- Closes the middle strip of the top of a robot's beam, between two slots in which moving pieces travel lengthwise.
- Datum: x = 0 at mid-beam; y rearward from the front slot's moving piece, at its rear face; z = 0 at the beam's top surface.
- The other moving piece has its front face at y 58.
- The beam ends in two upright plates, from x 265 to 275 on either side, with top edges at z -1.2. Each has M3 threads at x 270, y 11 and 44. Columns stand beyond x 275.
- Inside, the beam's core reaches up to z -7.5 and back to y 52. The front moving piece rides on guide blocks that pass under the strip, from y 0 to 19.5 and up to z -3.5.
- Load: its own weight, glue drips, and the hand that wipes them off, with some 4 N.
- 200 a year, visible from above.

This is a strip 540 mm long between its screws, carried only at the ends, so its stiffness under a hand decides its shape. A flat strip of 1.2 mm steel would hang about 3.4 mm under its own weight if its ends could turn. Screwed down flat it would hang 0.7 mm, but 4 N from a hand that wipes off a drip would press it 2 mm further, onto the guide blocks. One 8 mm flange folded down along the rear edge keeps the sag to 0.2 mm even on ends that turn, and the same push to about 1 mm.

The flange goes to the rear because there it can drop behind the core, with 2.8 mm to spare.

The strip runs from y 2 to y 56, which leaves 2 mm to the moving piece on either side. The flange stops at x ±264, just inside the end plates. Only the flat part runs on over them, to ±274.6, where four 3.4 mm holes meet the threads. That leaves 0.4 mm to the columns at either end, and 0.24 mm once both strip and column carry some 0.08 mm of paint. A gap of 0.2 mm would shrink to 0.04 mm, less than the laser's tolerance, and the strip could jam.

Laser, one bend and powder coat make it.

The part in CadQuery (millimetres):

```python
"""Beam top cover. The brief's datum lies at y 511, z 469 here."""

import cadquery as cq

CLEARANCE = {3: 3.4, 4: 4.5, 5: 5.5, 6: 6.6, 8: 9.0}

HALF_W = 310
COVER_T = 1.2
COAT_GAP = 0.4  # at either end, between the painted strip and the painted column
COLUMN_W = 35
BRIDGE_TOP = 469
INNER_X = HALF_W - COLUMN_W
STROKE = 400
OVERRUN = 1
BUMPER_H = 16
SADDLE_X = 48
END_X, END_T = STROKE / 2 + SADDLE_X + OVERRUN + BUMPER_H, 10
COVER_SCREW_X = (-END_X - END_T / 2, END_X + END_T / 2)
TOP_COVER_Y = (522, 555)
SADDLE_SLOT, HANGER_SLOT = (501.5, 513), (567, 582)

# folded sheet; the bend has an inside radius of COVER_T
cover = (
    cq.Workplane("YZ")
    .moveTo(SADDLE_SLOT[1], BRIDGE_TOP)
    .lineTo(HANGER_SLOT[0] - 2 * COVER_T, BRIDGE_TOP)
    .tangentArcPoint((2 * COVER_T, -2 * COVER_T))
    .lineTo(HANGER_SLOT[0], BRIDGE_TOP - 8)
    .lineTo(HANGER_SLOT[0] - COVER_T, BRIDGE_TOP - 8)
    .lineTo(HANGER_SLOT[0] - COVER_T, BRIDGE_TOP - 2 * COVER_T)
    .tangentArcPoint((-COVER_T, COVER_T))
    .lineTo(SADDLE_SLOT[1], BRIDGE_TOP - COVER_T)
    .close()
    .extrude(END_X - 1, both=True)
)

# flat strip, longer than the fold at both ends
strip_w = HANGER_SLOT[0] - 4 - SADDLE_SLOT[1]
strip = cq.Workplane("XY", origin=(0, SADDLE_SLOT[1] + strip_w / 2, BRIDGE_TOP - COVER_T)).box(
    2 * (INNER_X - COAT_GAP), strip_w, COVER_T, centered=(True, True, False)
)
cover = cover.union(strip)

# screw holes
cover = (
    cover.copyWorkplane(cq.Workplane("XY", origin=(0, 0, BRIDGE_TOP)))
    .pushPoints([(x, y) for x in COVER_SCREW_X for y in TOP_COVER_Y])
    .hole(CLEARANCE[3])
)

result = cover
```
